Under a toy's nose, two drive wheels sit in a small turret that can turn endlessly about an upright shaft. You design its upper half. Datum: where that shaft's axis meets the wheel axle's, which is also the height of the joint with the lower half.

- Lower half: a box 17.2 mm along the axle by 15.6 mm, walls 1.7 mm, with posts rising 1.4 mm inside its corners. It has holes for 2.3 mm tapping screws 11 mm before and behind the datum; they reach 6 mm above the joint.
- Axle: 2 mm steel, turning on the joint. Wheel hubs run against the sides, 8.66 mm out.
- Inside: a gear of 5.85 mm radius on the axle, and a pinion on the upright shaft up to 6.4 mm.
- Upright shaft: 2 mm, turning freely through the top.
- The toy's body has its flat underside at 10 mm height, with 0.2 mm of play above the turret, and settles on it: 2 N, or 10 N when pressed.
- 150,000 a year.

The cover closes the gear space, forms half of the axle's bearing and carries the toy's front. ABS, injection moulded, takes the screws directly and is hard enough for these slow, greased bearings.

It continues the lower box's outline upward with one degree of draft and 1.7 mm walls, so the corner posts locate it from inside. The ceiling is 6.5 mm above the joint, just over the pinion, and the roof is 1.3 mm thick.

On the roof stands a 5.4 mm round boss, up to 9.8 mm. The body rubs on this small ring close to the axis, so it hardly brakes the turret. The boss also lengthens the upright shaft's bearing to 3.3 mm, with a bore of 2.08 mm.

The axle runs in half-round grooves of a 2.16 mm bore, so it is laid in before the halves meet.

Two rounded ears before and behind the box take the screws in 1.84 mm pilots, clear of the wheels.

CAD program (FreeCAD, mm):

```python
"""Turret cover. x runs along the axle and z up from the floor, so the brief's datum lies at z = 9 (DRIVE_Z)."""

from math import radians, sqrt, tan

import FreeCAD as App
import Part
from FreeCAD import Vector

WALL, DRAFT, PIN_DRAFT = 1.7, 1, 0.6
PILOT_D = 1.84
LEAD_IN = 0.25
THIN_D = 2
JOURNAL = 0.16
TURRET_TOP = 18.8
TURRET_SCREW_Y = 11.5
DRIVE_Z = 9


def rect(u0, u1, v0, v1, r=0):
    return [(u0, v0, r), (u1, v0, r), (u1, v1, r), (u0, v1, r)]


def corners(points):
    """Each corner of a rectangular outline (u, v, radius), with the unit ways to its two neighbours."""
    places = [Vector(u, v, 0) for u, v, r in points]
    for k, here in enumerate(places):
        back = (places[k - 1] - here).normalize()
        on = (places[(k + 1) % len(places)] - here).normalize()
        yield here, back, on, points[k][2]


def inset(points, by):
    """The outline moved inward."""
    out = []
    for here, back, on, r in corners(points):
        p = here + (back + on) * by
        out.append((p.x, p.y, r and max(r - by, 0.2)))
    return out


def outline(points, z):
    """A closed wire of lines and corner arcs at height z."""
    up = Vector(0, 0, z)
    ends = []
    for here, back, on, r in corners(points):
        a = here + back * r + up
        b = here + (back + on) * (r * (1 - 1 / sqrt(2))) + up
        c = here + on * r + up
        ends.append((a, c, [Part.Arc(a, b, c).toShape()] if r else []))
    edges = []
    for (_, leave, arc), (reach, _, _) in zip(ends, [*ends[1:], ends[0]]):
        edges += [*arc, Part.LineSegment(leave, reach).toShape()]
    return Part.Wire(edges)


def pad(points, start, end):
    """An outline extruded along z; it narrows by the draft from start to end."""
    top = inset(points, (end - start) * tan(radians(DRAFT)))
    return Part.makeLoft([outline(points, start), outline(top, end)], True, True)


def peg(at, d, start, end):
    """A round boss or hole, d across at its start."""
    length = end - start
    return Part.makeCone(d / 2, d / 2 - length * tan(radians(PIN_DRAFT)), length, Vector(*at, start))


def bore(d, mouth, floor):
    """A hole with a lead-in, for a shaft that is pressed or pushed in."""
    profile = Part.makePolygon([
        Vector(0, 0, mouth),
        Vector(d / 2 + LEAD_IN, 0, mouth),
        Vector(d / 2, 0, mouth + LEAD_IN),
        Vector(d / 2, 0, floor),
        Vector(0, 0, floor),
        Vector(0, 0, mouth),
    ])
    return Part.Face(profile).revolve(Vector(0, 0, 0), Vector(0, 0, 1), 360)


def pilot(at, mouth, floor):
    """The hole in which a screw cuts its thread."""
    return peg(at, PILOT_D, mouth, floor)


TURRET_BOX = rect(-8.6, 8.6, -7.8, 7.8, 2)

cover = pad(TURRET_BOX, DRIVE_Z, 16.8).multiFuse([
    peg((0, 0), 5.4, 16.5, TURRET_TOP),
    *[pad([(-2.4, y * 7, 0), (2.4, y * 7, 0),
           (2.4, y * (TURRET_SCREW_Y + 1.9), 2.2), (-2.4, y * (TURRET_SCREW_Y + 1.9), 2.2)], DRIVE_Z, 16.4)
      for y in (-1, 1)],
]).removeSplitter()

for tool in [
    pad(inset(TURRET_BOX, WALL), DRIVE_Z, 15.5),
    Part.makeCylinder((THIN_D + JOURNAL) / 2, 18.4, Vector(-9.2, 0, DRIVE_Z), Vector(1, 0, 0)),
    bore(THIN_D + JOURNAL / 2, 15.5, 20),
    *[pilot((0, y), DRIVE_Z, 17) for y in (-TURRET_SCREW_Y + 0.5, TURRET_SCREW_Y - 0.5)],
]:
    cover = cover.cut(tool)

result = cover.removeSplitter()
Part.show(result)
```
